Job: the front pillar of a robot's roll cage. It rises from the deck and bends back to carry the roof rail. There is one on each side.

Datum: the foot, where the cross end of an axle pin (4.7 across, ribs 1.84) enters from the side.
- Roof rail: a snap pin for a 4.9 hole, 64 mm up and 24 mm back; and the cross end of an axle pin, 64 mm up and 32 mm back.
- On one side of the robot a 4 mm air hose winds through the pillar, 8 and 16 mm above the foot.
- Layer between deck and roof rail: 8 mm thick.
- Load: 4.7 N sideways at roof height, when the 0.96 kg robot lies on its side.
- Light, and reusable on an 8 mm grid.

Two are needed a year.

I make the pillar as one bent beam, printed flat in tough resin. A joint at the bend would need more pins and would add play.

It goes straight up for 48 mm, leans back at 45° for 16 mm each way, and ends in a level leg of 16 mm beside the roof rail. All its holes then fall on the 8 mm grid. The upright leg has a hole at every step, and the hose uses the first two above the foot.

The foot and the last hole are cross holes, for the axle ends of their pins. The pin hole next to the last one gives the rail a second hold, so it can't turn.

The beam is 7.4 wide and 7.8 thick. At the first round hole the side load bends it by 4.7 x 56 = 263 N mm; on about 19 mm³ that is 14 MPa. A slot 4.9 wide lightens the sloping leg.

The model, in CadQuery:

```python
"""Cage pillar, lying flat: the origin is the middle of the foot's hole, x is up, y is back, and z runs across the robot."""

from math import cos, radians, sin, sqrt, tan
import cadquery as cq

PITCH = 8.0
PLAY = 0.1  # off every outer face
HOLE_D = 4.9
CBORE_D, CBORE_H, LEAD_IN = 6.1, 0.9, 0.2  # for the collar and the barbs of a stock pin
WIDE = PITCH - 2 * PLAY  # one module
ARM_W = 7.4
AXLE_D, AXLE_RIB = 4.7, 1.84
CROSS_GRIP, CROSS_TAPER = 0.08, 0.5  # a cross hole is this much under its axle at its waist, and opens toward both mouths by so many degrees


def polar(length, angle):
    return cq.Vector(length * cos(radians(angle)), length * sin(radians(angle)), 0)


def slot_prism(length, width):
    """A slot of this length between its end centres, through the whole thickness."""
    return cq.Workplane("XY", origin=(0, 0, -WIDE / 2)).slot2D(length + width, width).extrude(WIDE).val()


def cross(plane, span, rib):
    """A cross with rounded ends, drawn on a workplane."""
    r, h = span / 2, rib / 2
    s = sqrt(r**2 - h**2)
    return (
        plane.moveTo(s, -h)
        .threePointArc((r, 0), (s, h))
        .lineTo(h, h)
        .lineTo(h, s)
        .threePointArc((0, r), (-h, s))
        .lineTo(-h, h)
        .lineTo(-s, h)
        .threePointArc((-r, 0), (-s, -h))
        .lineTo(-h, -h)
        .lineTo(-h, -s)
        .threePointArc((0, -r), (h, -s))
        .lineTo(h, -h)
        .close()
    )


def cross_hole(depth=PITCH / 2):
    """A cross hole along z: tight at z = 0, opening to a mouth at each end."""
    ease = 2 * depth * tan(radians(CROSS_TAPER)) - CROSS_GRIP
    hole = cross(cq.Workplane("XY", origin=(0, 0, -depth)), AXLE_D + ease, AXLE_RIB + ease)
    hole = cross(hole.workplane(offset=depth), AXLE_D - CROSS_GRIP, AXLE_RIB - CROSS_GRIP)
    hole = cross(hole.workplane(offset=depth), AXLE_D + ease, AXLE_RIB + ease)
    return hole.loft(ruled=True).val()


def hole_mouth():
    """(radius, depth) from a face into a pin hole: a counterbore and a lead-in."""
    return [(0, -PLAY), (CBORE_D / 2, -PLAY), (CBORE_D / 2, CBORE_H), (HOLE_D / 2 + LEAD_IN / 2, CBORE_H), (HOLE_D / 2, CBORE_H + LEAD_IN)]


def pin_hole(length=WIDE):
    """A pin hole along z, with a counterbore at each end."""
    half = [(r, length / 2 - depth) for r, depth in hole_mouth()]
    points = [(r, -z) for r, z in half] + half[::-1]
    return cq.Workplane("XZ").polyline(points).close().revolve(360, (0, 0, 0), (0, 1, 0)).val()


legs = [(6, 0), (2 * 2**0.5, 45), (2, 90)]
slotted = 1

start = cq.Vector(0, 0, 0)
holes, gaps, slots, bars = [cq.Location(start)], [], [], []
for k, (count, angle) in enumerate(legs):

    def along(steps):
        return cq.Location(start + polar(steps * PITCH, angle), cq.Vector(0, 0, 1), angle)

    middle = along(count / 2)
    bars.append((middle, count * PITCH))
    if k == slotted:
        slots.append((middle, (count - 2) * PITCH))
        holes.append(along(count))
    else:
        gaps += [along(i + 0.5) for i in range(count)]
        holes += [along(i + 1) for i in range(count)]
    start = start + polar(count * PITCH, angle)
keyed = [holes[0], holes[-1]]

dimple = (
    cq.Sketch()
    .rect(3.0, 5.0)
    .rarray(PITCH, 1, 2, 1)
    .circle(ARM_W / 2, mode="s")
    .reset()
)
dimples = (
    cq.Workplane("XY", origin=(0, 0, -WIDE / 2))
    .placeSketch(dimple)
    .extrude(CBORE_H)
    .mirror("XY", union=True)
    .val()
)

piece = cq.Workplane("XY")
for middle, length in bars:
    piece = piece.union(slot_prism(length, ARM_W).moved(middle))
for hole in holes[1:-1]:
    piece = piece.cut(pin_hole().moved(hole))
for hole in keyed:
    piece = piece.cut(cross_hole().moved(hole))
for middle, length in slots:
    piece = piece.cut(slot_prism(length, HOLE_D).moved(middle))
for gap in gaps:
    piece = piece.cut(dimples.moved(gap))

result = piece
```
